Most of what a site connects to a benchtop deposition machine enters through this low rear panel, which stays in place when the cover above it, from z = 210.5 mm, comes off. With x from the cabinet's left and z from the bench, it lies between side walls at x 2 and 658, reaches down to z 10, and meets M4 frame threads at (14.5, 140), (645.5, 140), (74.5, 25.5) and (585.5, 25.5). It takes a 40 mm exhaust flange at (178, 166.1), already fitted, with four M4 threads on a 50 mm square; a 14.3 mm nitrogen thread at (252.5, 120); M12 unions for vent gas (60, 70), air (100, 70) and water (236, 55 and 276, 55); 22 mm isolator and USB heads at (560, 140) and (460, 140), an M16 mains gland at (560, 70) and an M5 earth stud at (408, 70); ten a year.

Ten openings besides the screws' holes, and no folds: that is a laser job. I cut the panel from 2 mm DC01, 654 × 200 mm, and powder-coat it. A 656 mm panel would fill the space between the side walls with no gap, and the powder would make it about 0.2 mm too wide. So mine stops 1 mm short of each wall (x 3 to 657). The powder leaves about 0.9 mm of that, and the frame screws' holes let the panel shift by 0.75 mm. At 200 mm high it holds all of these connections, so the cover above can be lifted away with hoses and cord still attached.

The exhaust line is in place before the panel goes on, so its hole is 42 mm and slips over the 40 mm flange. Four 4.5 mm holes round it then tie the line to the sheet, which takes the pull of the site's hose.

The frame's screws get 5.5 mm holes, to absorb welding tolerance. The other holes are 0.5 to 0.7 mm over their threads, except the 5 mm one, into which the earth stud is pressed. Powder there would insulate the panel from its earth wire and narrow the hole, so I have the hole and a 12 mm circle round it on the inner face masked before coating. The steel left bare there is greased against rust once the wire is on.

Water enters low on the left. The nearest electrical hole is the earth stud's, 133 mm from centre to centre, and the mains gland's is 284 mm away.

The part in build123d (millimetres):

```python
"""Service panel. Foreline, nitrogen, vent gas, air, water, mains and USB"""

from build123d import *

CUT = Mode.SUBTRACT
CLEAR = {3: 3.4, 4: 4.5, 5: 5.5, 6: 6.6, 8: 9}
WIDTH = 660
DEPTH = 762
SHEET, FLOOR_T, FOOT_H = 2, 3, 10
DECK_Z, DECK_T = 336, 16
SERVICE_Z = 210  # top of the fixed rear panel
SIDE_GAP = 1  # to each side wall, for the powder and the screws' play
TUBE = 25
FLOOR_Z = FOOT_H + FLOOR_T
UNDER_DECK = DECK_Z - DECK_T
INSET = SHEET + TUBE / 2
X_LEFT = INSET
X_RIGHT = WIDTH - INSET
Z_LOW = FLOOR_Z + TUBE / 2
POST_HOLES = (140, 254, 374, 494, 614, 716)
RAIL_HOLE = 60
FRAME_CLEAR = {4: 5.5, 6: 7.5}  # holes that take up the welded frame's tolerance
CX = 178
WEB = 3.9
FORELINE_DROP = 150
LINE_SEAT = 2
MALE_L, GLAND_L = 32, 26  # from the seal to the weld end
BODY_L = 34
STICK_X = -37.5
JOG_L = 42
MFC_L = 124
VALVE_X = STICK_X + MALE_L + JOG_L + BODY_L / 2
MFC_X = VALVE_X + BODY_L / 2 + GLAND_L + MFC_L / 2
MANIFOLD = 16
MANIFOLD_X = MFC_X + MFC_L / 2 + GLAND_L - LINE_SEAT + MANIFOLD / 2
INLET_Z, SERVICE_UNIONS = 120, [(60, 70), (100, 70), (236, 55), (276, 55)]  # vent gas, air, water in and out
ISOLATOR_AT = (560, 140)
MAINS_AT = (560, 70)
USB_AT = (460, 140)
SERVICE_EARTH = (408, 70)  # before coating, mask the hole and a 12 mm circle round it on the inner face


def grid(a, b, at=(0, 0)):
    """The corners of a rectangle."""
    return [(at[0] + i * a / 2, at[1] + j * b / 2) for i in (-1, 1) for j in (-1, 1)]


def prism(outline, start, end, mode=Mode.ADD, plane=Plane.XY, radius=0):
    """Extrudes an outline between two heights over a plane."""
    with BuildSketch(plane.offset(start)) as section:
        with BuildLine():
            Polyline(outline, close=True)
        make_face()
        if radius:
            fillet(section.vertices(), radius)
    extrude(section.sketch, end - start, dir=plane.z_dir, mode=mode)


def block(x0, x1, y0, y1, z0, z1, mode=Mode.ADD, radius=0, plane=Plane.XY):
    prism([(x0, y0), (x1, y0), (x1, y1), (x0, y1)], z0, z1, mode, plane, radius)


def rod(d, start, end, points=((0, 0),), plane=Plane.XY, mode=Mode.ADD):
    with BuildSketch(plane.offset(start)) as section:
        with Locations(*points):
            Circle(d / 2)
    extrude(section.sketch, end - start, mode=mode)


def drill(d, start, end, points=((0, 0),), plane=Plane.XY):
    rod(d, start, end, points, plane, CUT)


ALONG_Y = Plane.ZX


def zx(points):
    return [(z, x) for x, z in points]


def rail_holes(a, b):
    """Where a rail between the posts at a and b is tapped."""
    return a + RAIL_HOLE, b - RAIL_HOLE


SERVICE_SCREWS = [(x, POST_HOLES[0]) for x in (X_LEFT, X_RIGHT)] + [(x, Z_LOW) for x in rail_holes(X_LEFT, X_RIGHT)]
FORELINE_Z = UNDER_DECK - WEB - FORELINE_DROP
FORELINE_SCREWS = grid(50, 50, (CX, FORELINE_Z))

face = (DEPTH - SHEET, DEPTH)
with BuildPart() as piece:
    block(FOOT_H, SERVICE_Z, SHEET + SIDE_GAP, WIDTH - SHEET - SIDE_GAP, *face, plane=ALONG_Y)
    for d, points in ((FRAME_CLEAR[4], SERVICE_SCREWS), (CLEAR[4], FORELINE_SCREWS), (42, [(CX, FORELINE_Z)]), (15, [(MANIFOLD_X, INLET_Z)]), (12.5, SERVICE_UNIONS), (22.5, [ISOLATOR_AT, USB_AT]), (16.5, [MAINS_AT]), (5, [SERVICE_EARTH])):
        drill(d, *face, zx(points), ALONG_Y)

result = piece.part
```
